The rear wall of a tracked robot swings ±90° on two arms. One is driven; this is the one that only follows. Twenty are needed a year. Sideways distances are from the robot's middle plane, the others from the swing axis.

- Pivot: a stub 13.96 mm in diameter, from 20.3 to 24 mm, ending at a shoulder. A plain plastic bush, 14 × 16 × 4 mm, runs on it and must be kept from wandering.
- Rear wall: its inner face is 56.9 mm behind the axis. Two M2 × 8 screws come through its 4 mm plate, 21.5 mm from the middle and 14 mm above and below the axis.
- The battery case ends at 18 mm; the fixed side plate begins at 24 mm.
- Swung up or down, the arm passes two bars of the battery case, which reach out to the side plates and begin 6.4 mm ahead of the axis, and circuit boards that begin 6.6 mm ahead of it.
- Load: 93 N along the arm, 20 N sideways. The wall can then push the arm up to 1 mm toward the side plate.

The gap between battery case and side plate is 6 mm. The arm takes 4 of it, from 19.5 to 23.5 mm, which leaves only 0.5 mm to a plate that it may approach by 1 mm. So the shank's outer face is set back 0.9 mm between eye and foot, for 1.4 mm of room.

It is a T, milled from 6061-T6 plate so that foot and bore come out square. The shank is 12 mm wide, which clears the battery case's bars by 0.4 mm and the boards by 0.6 mm. With 20 N at the eye, the remaining 12 × 3.1 mm section sees about 20 × 52 / 19.2 = 54 MPa, well within the alloy.

The 22 mm eye leaves 3 mm round the bush. A 0.4 mm lip on the inner side and the stub's shoulder shut the bush in. The foot is 38 mm long and 4.5 mm thick, enough for the 4 mm of thread that the screws reach.

The part in FreeCAD (millimetres):

```python
"""Idle arm. The swing axis is at x = y = 0 and the foot lies toward -x. z = 0 is the inner face, 19.5 mm from the robot's middle plane; +z points to the side plate."""

import FreeCAD as App
import Part
from FreeCAD import Vector

BOARD_T = 1.6
DOCK_T = 6.5
BOARD_BACK = DOCK_T + BOARD_T
BASE_FLANGE_T = 2
LEAD_IN = 0.3
REAR_FACE = 71
REAR_T = 4
WALL_BACK = BOARD_BACK + BASE_FLANGE_T  # from the robot's rear face to its rear wall
REAR_IN = REAR_FACE - WALL_BACK - REAR_T
HUB_STUB_D = 14
ARM_T = 4
ARM_W = 12
ARM_EYE_D = 22
FOOT_L = 38
FOOT_T = 4.5
FOOT_SCREW = 14
BUSH_D, BUSH_LIP = 16, 0.4
ARM_RELIEF = 0.9  # the idle arm's shank is set back from the side plate, toward which it springs when the robot stands on its rear wall's edge


def seat(d, depth, z):
    """A bore for a bearing, a bush or a pilot, with its lead-in."""
    wall = Part.makeCylinder(d / 2, depth - LEAD_IN, Vector(0, 0, z - depth))
    lead_in = Part.makeCone(d / 2, d / 2 + LEAD_IN, LEAD_IN, Vector(0, 0, z - LEAD_IN))
    return wall.fuse(lead_in)


def oblong(x0, y0, x1, y1, z0, z1):
    return Part.makeBox(x1 - x0, y1 - y0, z1 - z0, Vector(x0, y0, z0))


bore = HUB_STUB_D + 0.5

eye = Part.makeCylinder(ARM_EYE_D / 2, ARM_T)
shank = oblong(-REAR_IN, -ARM_W / 2, 0, ARM_W / 2, 0, ARM_T)
foot = oblong(-REAR_IN, -FOOT_L / 2, FOOT_T - REAR_IN, FOOT_L / 2, 0, ARM_T)
arm = eye.multiFuse([shank, foot]).removeSplitter()

# upright edges where the shank meets the eye and the foot
corners = [
    e for e in arm.Edges
    if abs(e.CenterOfMass.z - ARM_T / 2) < 0.01
    and abs(abs(e.CenterOfMass.y) - ARM_W / 2) < 0.01
]
arm = arm.makeFillet(3.5, corners)

arm = arm.cut(Part.makeCylinder(bore / 2, ARM_T + 2, Vector(0, 0, -1)))

# bush, shut in between this lip and the stub's shoulder
arm = arm.cut(seat(BUSH_D, ARM_T - BUSH_LIP, ARM_T))

# relief between eye and foot
arm = arm.cut(oblong(FOOT_T - REAR_IN, -FOOT_L / 2, -ARM_EYE_D / 2, FOOT_L / 2, ARM_T - ARM_RELIEF, ARM_T + 1))

for y in (-1, 1):
    hole = Part.makeCylinder(1, FOOT_T + 2, Vector(-REAR_IN - 1, y * FOOT_SCREW, ARM_T / 2), Vector(1, 0, 0))  # M2
    arm = arm.cut(hole)

result = arm.removeSplitter()
Part.show(result)
```
